One pill-shaped key on the robot's roof works two switches: pressed at either end, it should trip only the switch there.

Datum: the middle of the opening, on the panel's top face, z up. The panel is 2.5 mm thick and its opening is 37 × 19 mm with round ends. Below it, from z −2.5 to −4.5, the shell has an opening of 40.4 × 22.4 mm. The switches stand at x −9 and +9; their buttons top out at z −6, travel 0.25 mm and need 1.6 N. The key must sit flush with the panel, must not fall out when the robot is turned over, and must never be clamped by the panel. It is pressed by wet or dusty fingers. 100,000 a year.

The key rests on the switches themselves, so it needs no spring or hinge and can rock onto either one. Two stems of 2.4 mm reach down to z −6.

It is moulded in ABS. The visible part is 36.2 × 18.2 mm, 0.4 mm clear all round, with a 0.5 mm chamfer on top. A flange of 39.8 × 21.8 mm lies under the panel and keeps the key in. At rest the flange hangs 0.3 mm below the panel, so tolerances don't press the switches. In the shell's opening it has 0.3 mm a side, enough to rock through 0.25 mm.

The inside is hollowed to leave a 1.6 mm top and walls of about the same, so that the face doesn't sink along its edges. Over solid stems it would: they would be 2.4 mm thick, 1.5 times the top, where a rib should keep to about 0.6 of it. So each stem is a cross of two 0.9 mm ribs, 2.4 mm across. Where the ribs meet, the plastic is 1.3 mm thick, still less than the top. The gate sits on the flange, out of sight.

The model, in build123d:

```python
"""Key, drawn at its place in the robot: the brief's datum lies at x 112, y 0, z 79."""

from math import acos, atan2, cos, degrees, dist, radians, sin
from build123d import *

def polar(radius, angle, about=(0, 0)):
    return about[0] + radius * cos(radians(angle)), about[1] + radius * sin(radians(angle))


def bearing_to(a, b):
    return degrees(atan2(b[1] - a[1], b[0] - a[0]))


THIN = 1.6
THICK = 2.5
DRAFT = 0.6
TOP_Z = 79
KEY_X = 112
KEY_L = 37
KEY_W = 19
KEY_FLOAT = 0.3
KEY_SWITCHES = [(KEY_X - 9, 0), (KEY_X + 9, 0)]
KEY_BOARD_Z = 66.4
BOARD_T = 1.6


def hull(*circles):
    """The belt line round circles (x, y, radius), which are listed anticlockwise."""
    pairs = list(zip(circles, circles[1:] + circles[:1]))
    normals = [bearing_to(a, b) - degrees(acos((a[2] - b[2]) / dist(a[:2], b[:2]))) for a, b in pairs]
    edges = []
    for k, (a, b) in enumerate(pairs):
        before, after = normals[k - 1], normals[k]
        edges.append(Edge.make_three_point_arc(*[polar(a[2], before + part * ((after - before) % 360), a) for part in (0, 0.5, 1)]))
        edges.append(Edge.make_line(polar(a[2], after, a), polar(b[2], after, b)))
    return Sketch([Face(Wire(edges))])


def slot(width, a, b):
    return hull((*a, width / 2), (*b, width / 2))


def prism(sketch, start, end, draft=DRAFT, on=Plane.XY):
    """The sketch extruded from start to end, narrowing by the draft on the way."""
    solids, way = [], Vector(0, 0, end - start)
    for face in sketch.faces():
        solid = Solid.extrude(face.translate((0, 0, start)), way)
        if draft:
            solid = solid.draft([side for side in solid.faces() if abs(side.normal_at().Z) < 0.5], Plane((0, 0, start), z_dir=way), draft)
        solids.append(on * solid)
    return Part(solids)


def pad(sketch, start, end, draft=DRAFT, on=Plane.XY):
    add(prism(sketch, start, end, draft, on).solids())


def pocket(sketch, start, end, draft=DRAFT, on=Plane.XY):
    add(prism(sketch, start, end, draft, on).solids(), mode=Mode.SUBTRACT)


def key_outline(grow=0):
    return slot(KEY_W + 2 * grow, (KEY_X - (KEY_L - KEY_W) / 2, 0), (KEY_X + (KEY_L - KEY_W) / 2, 0))


under = TOP_Z - THICK - KEY_FLOAT  # it rests on its switches, clear of the panel
with BuildPart() as key:
    pad(key_outline(-0.4), under, TOP_Z)
    chamfer(key.edges().group_by(Axis.Z)[-1], 0.5)
    pad(key_outline(1.4), under - 1.2, under, 0)
    pocket(key_outline(-2), under - 1.2, TOP_Z - THIN)
    for x, y in KEY_SWITCHES:  # stems on the switches, each a cross of two ribs, so that the face doesn't sink
        for rib in (slot(0.9, (x - 0.75, y), (x + 0.75, y)), slot(0.9, (x, y - 0.75), (x, y + 0.75))):
            pad(rib, TOP_Z - THIN, KEY_BOARD_Z + BOARD_T + 5)

result = key.part
```
